The iron core of a servo rotor, 110 mm long, is built up from thin sheets. Design the sheet, ideally one for the whole core.

All from the shaft's axis:
- Shaft seat 30.03 mm, with a slot 6 wide whose floor is 12.8 from the axis.
- Outside lie four rings of eight arc magnets, end to end. Each magnet spans 37.5°, with inner radius 26.05 and thickness 3, and is bonded with 0.05 mm of epoxy.
- To cancel cogging, the four rings must stand at four angles, 3.75° apart. The core itself must set these angles. A bonding fixture can turn each ring of magnets lightly either way.
- A band round the magnets needs a smooth cylinder.
- Torque 30 N m at peak; stator with 12 slots, its field 200 Hz at full speed, 3000 rpm; 120 °C.
- 8,000 cores a year, 1.76 million sheets.

One sheet can give four angles if it is not symmetrical. Eight ribs on the 52 mm rim stand 3.75° off the symmetrical place relative to the tongue. Turning the sheet over moves them to the other side. The ribs are 1.6 mm wide in gaps of 3.4 mm, so a ring pushed against one flank or the other shifts by about 1.9° each way. Together that gives +5.6, +1.9, −1.9 and −5.6°. The ribs are 1 mm high, well below the magnets, so the band meets no edge.

The core turns in step with the 200 Hz field, so its iron sees mainly the ripple from the stator's slots: 12 slots at 50 turns a second make 600 Hz. M400-50A, 0.5 mm thick, limits the losses from that ripple, and a progressive die suits the quantity.

A tongue 5.9 mm wide keys each sheet to the shaft. Over 110 mm of core and 1.7 mm of flank, 30 N m presses on it with about 12 MPa. Eight 5 mm holes at radius 20 save weight and inertia. They lie near the middles of the poles, where the ring behind the magnets carries least flux.

CAD program (CadQuery, mm):

```python
"""Rotor lamination."""

import cadquery as cq

SHEET = 0.5
POLES = 8
STAGGER = 3.75
CORE_D = 52
CORE_BORE = 30
CORE_HOLE = 5
CORE_HOLE_R = 20
POLE_RIB_W, POLE_RIB_H = 1.6, 1
TONGUE_W = 5.9
TONGUE_TIP = 13

lamination = (
    cq.Workplane("XY")
    .circle(CORE_D / 2)
    .circle(CORE_BORE / 2)
    .extrude(SHEET)
    .polarArray(CORE_D / 2, 180 / POLES + STAGGER, 360, POLES)
    .rect(2 * POLE_RIB_H, POLE_RIB_W)
    .extrude(SHEET)
    .moveTo(0, TONGUE_TIP + 3 / 2)
    .rect(TONGUE_W, 3)
    .extrude(SHEET)
    .polarArray(CORE_HOLE_R, 0, 360, POLES)
    .circle(CORE_HOLE / 2)
    .cutBlind(SHEET)
)

result = lamination
```
